Installers of our pad-mounted transformer connect two earth straps to the tank's front plate. One comes from the low-voltage neutral and the other from the hinged hood. Each needs a terminal on the plate: two per unit, 2,400 a year.

The terminals stand at x = 301 mm, height 345 mm, and at x = -308 mm, height 846 mm, counted from the plate's centre and the tank's base. The plate is 5 mm mild steel, painted, with the sealed oil tank behind it, so it must not be pierced.

A strap ends in a flat lug for an M10 bolt. The installers bring their own bolts, which may reach up to 25 mm past the lug. The joint must conduct from metal to metal, stay sound for the transformer's life in damp outdoor air, and let the lug lie clear of the paint and the weld.

The terminal has to give a bare, lasting contact face in front of a painted plate, with a thread that doesn't enter the tank. I make it a plain round boss, turned from 304 bar and welded to the plate. Paint on the face would insulate the lug, and bare mild steel would rust under it. Stainless can stay uncoated.

The boss is 28 mm long and tapped M10 from end to end. The unpierced plate closes the far end, so no oil can leak along the thread. A bolt that reaches 25 mm past the lug still clamps before it touches the plate. The same length holds the lug well in front of the paint and the weld.

At 20 mm diameter, 5 mm of metal stands round the thread, and the lug bears on a ring of about 200 mm². The outer edge of that face has a 0.3 mm chamfer.

The model, in FreeCAD:

```python
"""Earth boss."""

import FreeCAD as App
import Part
from FreeCAD import Vector

SMALL_BOSS_D = 20
M10 = (10, 1.5)
EARTH_BOSS_H = 28
EARTH_BOSS = (SMALL_BOSS_D, EARTH_BOSS_H, M10)


def tapped_boss(d, length, thread):
    """A round boss with its face at z = 0."""
    base = Vector(0, 0, -length)
    boss = Part.makeCylinder(d / 2, length, base)
    rim = [e for e in boss.Edges if abs(e.CenterOfMass.z) < 1e-6]
    boss = boss.makeChamfer(0.3, rim)
    return boss.cut(Part.makeCylinder(thread[0] / 2, length, base))


result = tapped_boss(*EARTH_BOSS)
Part.show(result)
```
